Two identical covers close a hub motor wheel and carry it on its bearings, each with 250 N, on wet and dusty floors; 40,000 are needed a year. From the wheel's middle plane, the steel rim (bore 81 mm, outside 98) ends at 16 mm and has six M4 threads on a 90 mm circle, for countersunk screws, inside a tyre recess of 100.6 mm that reaches 19.2. Inside this recess a ledge of the tyre stands 0.5 mm proud of each end of the rim, and the covers squeeze it flush to hold the tyre. Magnets in the rim reach in to radius 38.5 mm up to 12. A 32 mm bearing lies from 18.5 to 27.5, a 22 x 3 mm lip seal from 27.9, and a fixed chassis plate at 33.5. In one cover, an encoder ring's holder, 67.94 mm across, backs onto 26.7. A 79 x 1 mm O-ring seals the rim. Fixed parts inside reach radius 37.9 mm up to 16.6, 35.5 up to 17.7 and, outside radius 20.7, 34.5 up to 23.9.

The cover is a deep, light shell that needs exact seats, so it is die-cast in A380 with 2.5 mm walls, then turned outside and at its seats.

A spigot of 80.95 mm centres it in the rim. Spigot, bearing seat, seal seat and encoder seat are turned in one chucking, because they decide how true the wheel runs. The bearing's outer ring turns under the load, so its seat is tight, 31.98 mm. When the motor warms the cover by 60 °C, the aluminium outgrows the steel ring by about 0.02 mm, which is all of that grip, so the ring is also set in retaining compound.

The O-ring groove is 79.5 mm across and squeezes the cord by 25 %. It lies inside the screw circle, so the screw holes need no sealing. The flange is 3 mm thick and takes the countersunk heads flush.

The drum rises to 30 mm, one 2.5 mm wall beyond the bearing, and its 15° slope frees it from the die. A 42 mm boss makes room for the lip seal and ends at 31.8, which is 1.7 mm from the plate. Both covers have the encoder seat, so one casting serves both sides.

The part in build123d (millimetres):

```python
"""Drum cover."""

import math
from build123d import *

RIM_BORE = 81
RIM_Z = 16
SCREWS, SCREW_CIRCLE = 6, 90
SCREW_HOLE_D, COUNTERSINK_D = 4.5, 8.2
LEAD_IN = 0.4
FLANGE_D, FLANGE_Z = 100, 19
DRUM_D, DRUM_Z, DRUM_SLOPE = 78, 30, 15
DRUM_FOOT_R, DRUM_EDGE_R = 1.5, 2
BOSS_D, BOSS_Z, BOSS_HOLE_D = 42, 31.8, 20
EDGE_BREAK = 0.3
COVER_WALL, COVER_DRAFT = 2.5, 3.5
FLOOR_Z = DRUM_Z - COVER_WALL
SPIGOT_D, SPIGOT_Z, SPIGOT_BORE = RIM_BORE - 0.05, 12.4, 77
GLAND_D, GLAND_W, GLAND_Z = 79.5, 1.3, 14.9  # O-ring groove: 25 % squeeze, 81 % full
HUB_D = 37.6  # bearing hub inside the drum
RING_SEAT_D, RING_SEAT_Z, RING_STOP_D, RING_STOP_Z = 68, 24, 64, 26.7  # seat of the encoder ring's holder
BEARING_D = 32
BEARING_W = 9
BEARING_SEAT_D = BEARING_D - 0.02  # N7, since the outer ring turns under the load
OUTER_RING_BORE = 27
BEARING_Z = FLOOR_Z - BEARING_W
SEAL_D, SEAL_W, SEAL_Z = 22, 3, 27.9  # lip seal 14 x 22 x 3


def tan(degrees):
    return math.tan(math.radians(degrees))


def corners(sketch, *points):
    """The vertices of a sketch that lie nearest to the points."""
    return [sketch.vertices().sort_by_distance((x, y, 0))[0] for x, y in points]


def half_section(points, fillets=(), chamfers=()):
    """A half section to revolve about z, from (radius, z) points; fillets and chamfers are (size, point, point, ...)."""
    with BuildSketch(Plane.XZ, mode=Mode.PRIVATE) as section:
        with BuildLine():
            Polyline(*points, close=True)
        make_face()
        for size, *at in fillets:
            fillet(corners(section, *at), size)
        for size, *at in chamfers:
            chamfer(corners(section, *at), size)
    return section.sketch


def ring_section(bore, outside, z0, z1):
    return half_section([(bore / 2, z0), (outside / 2, z0), (outside / 2, z1), (bore / 2, z1)])


def drum_r(z):
    """The drum's outer radius at z."""
    return DRUM_D / 2 - (z - FLANGE_Z) * tan(DRUM_SLOPE)


def cover_hollow(hub_end_z, mouth_z):
    """Half section of the room inside a cover, as cast: round the bearing hub, from hub_end_z and mouth_z up to the floor."""
    lean, wall = tan(COVER_DRAFT), COVER_WALL / math.cos(math.radians(DRUM_SLOPE))
    hub_foot = (HUB_D / 2 + BEARING_W * lean, FLOOR_Z)
    step = (RING_SEAT_D / 2 - 0.6, RING_SEAT_Z)
    step_foot = (step[0] - (FLOOR_Z - RING_SEAT_Z) * lean, FLOOR_Z)
    cone = [(drum_r(z) - wall, z) for z in (RING_SEAT_Z, FLANGE_Z - 0.4)]
    knee = (SPIGOT_BORE / 2 - (RIM_Z + 0.6 - SPIGOT_Z) * lean, RIM_Z + 0.6)
    hub_end = (HUB_D / 2 + (hub_end_z - BEARING_Z) * lean, hub_end_z)
    mouth = (SPIGOT_BORE / 2 + (SPIGOT_Z - mouth_z) * lean, mouth_z)
    return half_section([(0, hub_end_z), hub_end, hub_foot, step_foot, step, *cone, knee, mouth, (0, mouth_z)],
                        fillets=[(1.5, hub_foot, cone[1], knee), (0.8, step_foot, cone[0])])


flange, foot, edge, boss = (FLANGE_D / 2, FLANGE_Z), (DRUM_D / 2, FLANGE_Z), (drum_r(DRUM_Z), DRUM_Z), (BOSS_D / 2, BOSS_Z)
spigot = (SPIGOT_D / 2, SPIGOT_Z)
outside = half_section([(0, SPIGOT_Z), spigot, (SPIGOT_D / 2, RIM_Z), (FLANGE_D / 2, RIM_Z), flange, foot, edge, (BOSS_D / 2, DRUM_Z), boss, (0, BOSS_Z)],
                       fillets=[(DRUM_FOOT_R, foot), (DRUM_EDGE_R, edge)], chamfers=[(EDGE_BREAK, flange, boss, spigot)])
seat, seal = (BEARING_SEAT_D / 2, BEARING_Z), (SEAL_D / 2, SEAL_Z)
bores = half_section([(0, BEARING_Z), (seat[0] + LEAD_IN, BEARING_Z), (seat[0], BEARING_Z + LEAD_IN), (seat[0], FLOOR_Z), (OUTER_RING_BORE / 2, FLOOR_Z),
                      (OUTER_RING_BORE / 2, SEAL_Z), seal, (seal[0], SEAL_Z + SEAL_W), (BOSS_HOLE_D / 2, SEAL_Z + SEAL_W), (BOSS_HOLE_D / 2, BOSS_Z), (0, BOSS_Z)],
                     chamfers=[(EDGE_BREAK, seal)])
hollow = cover_hollow(BEARING_Z, SPIGOT_Z)
gland = ring_section(GLAND_D, RIM_BORE, GLAND_Z - GLAND_W / 2, GLAND_Z + GLAND_W / 2)
ring_seat = half_section([(RING_STOP_D / 2, RING_SEAT_Z), (RING_SEAT_D / 2 + EDGE_BREAK, RING_SEAT_Z), (RING_SEAT_D / 2, RING_SEAT_Z + EDGE_BREAK),
                          (RING_SEAT_D / 2, RING_STOP_Z), (RING_STOP_D / 2, RING_STOP_Z)])
with BuildPart() as cover:
    revolve(outside, Axis.Z)
    for cut in (hollow, bores, gland, ring_seat):
        revolve(cut, Axis.Z, mode=Mode.SUBTRACT)
    with Locations((0, 0, FLANGE_Z)):
        with PolarLocations(SCREW_CIRCLE / 2, SCREWS):
            CounterSinkHole(SCREW_HOLE_D / 2, COUNTERSINK_D / 2, FLANGE_Z - RIM_Z, 90)

result = cover.part
```
